A palletizing machine of 430 kg stands on a welded steel frame, 1,350 × 710 mm outside, and this member closes each short end. At both corners it meets a long rail, 50 mm wide and high, whose end is cut at 45°. Measured from the floor, a cross beam's flat top lies below it at 95 mm and the deck's underside above it at 145 mm; both are welded to it. In the worst case one end carries the whole machine, 4.2 kN, pressed from deck to beam. The hall is dry, the frame is coated after welding, and 400 are needed a year.

The member fills a 50 mm height and has to pass 4.2 kN straight down. I use S235 box section, 50 × 50 × 4 mm: it welds to the rails without preparation and gives flat faces to deck and beam. The load runs down two upright walls, 710 and 610 mm long, so the stress is 4,200 / (1,320 × 4) = 0.8 MPa. Strength doesn't set the wall; 4 mm gives the welds enough metal.

Both ends are sawn at 45°, leaving 710 mm on the outer side and 610 on the inner. The mitres match the long rails and close the tube at the corners, so no end caps are needed and no open end collects dirt. There are no holes. Two saw cuts finish the piece before it goes to the welding jig.

The model, in OpenSCAD:

```openscad
// End rail, drawn standing on end: its length runs along z from 0, its outer side is at x = -25, and beam and deck touch it at y = -25 and y = 25.

$fn = 96;

BASE_WIDTH = 710;
FRAME_TUBE = 50;
FRAME_WALL = 4;

length = BASE_WIDTH;
eps = 1;

module rounded_rectangle(width, height, radius) {
    offset(r = radius)
        square([width - 2 * radius, height - 2 * radius], center = true);
}

// A hollow section about the z axis, from z = 0.
module box_tube(width, height, wall, length) {
    linear_extrude(length)
        difference() {
            rounded_rectangle(width, height, 2 * wall);
            rounded_rectangle(width - 2 * wall, height - 2 * wall, wall);
        }
}

// The side view between the two 45 degree mitres, longest at the outer side.
module mitred_side() {
    outer = -FRAME_TUBE / 2 - eps;
    inner = FRAME_TUBE / 2 + eps;
    polygon([
        [outer, -eps],
        [inner, FRAME_TUBE + eps],
        [inner, length - FRAME_TUBE - eps],
        [outer, length + eps]
    ]);
}

intersection() {
    translate([0, 0, -eps])
        box_tube(FRAME_TUBE, FRAME_TUBE, FRAME_WALL, length + 2 * eps);
    rotate([90, 0, 0])
        linear_extrude(FRAME_TUBE + 2 * eps, center = true)
            mitred_side();
}
```
